In an electric grill, one part anchors the heating element's two ends, earths its sheath, carries the controls and keeps spills off the wiring. It lies flat on the inside of the chassis's end wall.

Datum: that wall's outer face, x outward; y from the centreline, left positive looking outward; z from the table.
- Wall: 2 mm thick, flat from z 41, cut down to z 84.5 over 222 mm.
- Element tubes, 6.6 ±0.13 mm, at (±75, 64), through 11 mm wall holes. The joints must be tight and conduct to earth.
- A 1.2 mm capillary at (-55, 73.5), through an 8 mm hole. Its 3 mm sensor bulb is threaded through first, from outside.
- M4 studs facing outward at (±31, 53.5), (46, 63), (45, 50) and (-58, 49).
- Clamping screws, 3.5 mm, at (±104, 79.5) and (±84, 49).
- The plastic housing begins at x 0.5; its roof's underside is at z 90.4.
- Water and fat run over the wall's top edge and must be led back inward.
- Knob torque 0.3 N·m. 30,000 a year.

The tubes are stainless and must be welded in, so the bracket is stainless 430 too, 1 mm thick. That also gives the pressed studs enough sheet to grip. A die pierces, collars and blanks it, and a brake bends the top.

The two tube collars have a 6.8 mm bore, so the thickest 6.73 mm tube still slips in. They stand 1.2 mm out into the wall's holes with 1.6 mm of air all round. A weld round each collar fixes the tube, seals it against spills and earths the sheath. The capillary has a smaller collar with a 4 mm hole, which lets its bulb through. This leaves a gap of 1.4 mm all round the capillary, and spills that run down the inside could follow it out to the live thermostat. So once the bulb is through, the collar is filled round the capillary with heat-resistant silicone sealant, from outside and before the housing goes on. Sheet and collar together give the sealant 2.2 mm of depth to hold in.

The flat starts at z 43, just above the wall's bend, and is 220 mm long to pass through the cut-out. Its top turns outward over the wall, rising at 20° to x 7. It ends 6.5 mm inside the housing and about 1 mm under the roof, so whatever lands on it runs back in. Corners are rounded 1 mm.

The part in CadQuery (millimetres):

```python
"""Element bracket."""

import math
import cadquery as cq

chassis_t = 2
tapping_clear = 4.2
m4 = 4
upper_y, upper_z = 104, 79.5
lower_y = 84
lower_z = 49
earth_y = -58
run_pitch = 50
tube_y = 1.5 * run_pitch
terminal_z = 64
sheet_corner = 1
carrier_t, bracket_l, bracket_z = 1, 220, 43
collar_d = 6.8
collar_h = 1.2
flash_x, flash_z, flash_slope = 7, 85.5, 20  # its flashing rises over the wall and under the housing's roof, and sheds spills inward
knob_z = 53.5
foot_stud_y = 31
capillary_at = (-55, 73.5)
capillary_hole = 4  # lets the 3 mm bulb through, and is then filled round the capillary with silicone sealant
fuse_y = 46
fuse_z = 72.5
p_clip_reach = 9.5
block_y = 62
block_z = 50
block_ear = 17


def rise(run, angle):
    return run * math.tan(math.radians(angle))


def pair(y, z):
    return [(-y, z), (y, z)]


upper_holes = [(*at, tapping_clear) for at in pair(upper_y, upper_z)]
lower_holes = [(*at, tapping_clear) for at in pair(lower_y, lower_z)]
studs = [*pair(foot_stud_y, knob_z), (fuse_y, fuse_z - p_clip_reach), (block_y - block_ear, block_z), (earth_y, lower_z)]
collars = [(*at, collar_d) for at in pair(tube_y, terminal_z)] + [(*capillary_at, capillary_hole)]
bracket_holes = upper_holes + lower_holes + [(*at, m4) for at in studs]

t, x = carrier_t, -chassis_t - carrier_t / 2
slope = math.radians(flash_slope)
flash_end_z = flash_z + rise(flash_x - x, flash_slope)
# half the sheet's thickness, square to the flashing
dx, dz = t / 2 * math.sin(slope), t / 2 * math.cos(slope)
# height of the bend's sharp corners above and below the middle line's
bend = t / 2 / math.cos(slope) - rise(t / 2, flash_slope)
inner = (x + t / 2, flash_z - bend)
outer = (x - t / 2, flash_z + bend)

bracket = (
    cq.Workplane("XZ")
    .polyline([
        (x + t / 2, bracket_z),
        inner,
        (flash_x + dx, flash_end_z - dz),
        (flash_x - dx, flash_end_z + dz),
        outer,
        (x - t / 2, bracket_z),
    ])
    .close()
    .extrude(bracket_l / 2, both=True)
)

# the bend, with inside radius t
bracket = bracket.edges(cq.selectors.NearestToPointSelector((inner[0], 0, inner[1]))).fillet(t)
bracket = bracket.edges(cq.selectors.NearestToPointSelector((outer[0], 0, outer[1]))).fillet(2 * t)

# the sheet's four corners
bracket = bracket.edges().filter(lambda e: e.geomType() == "LINE" and e.Length() < 2 * t).fillet(sheet_corner)

for y, z, d in collars:
    bracket = bracket.union(
        cq.Workplane("YZ", origin=(-chassis_t, y, z)).circle((d + t) / 2).extrude(collar_h)
    )

# Round holes (y, z, diameter) through the sheet
for y, z, d in bracket_holes + collars:
    bracket = bracket.cut(
        cq.Workplane("YZ", origin=(0, y, z)).circle(d / 2).extrude(6, both=True)
    )

result = bracket
```
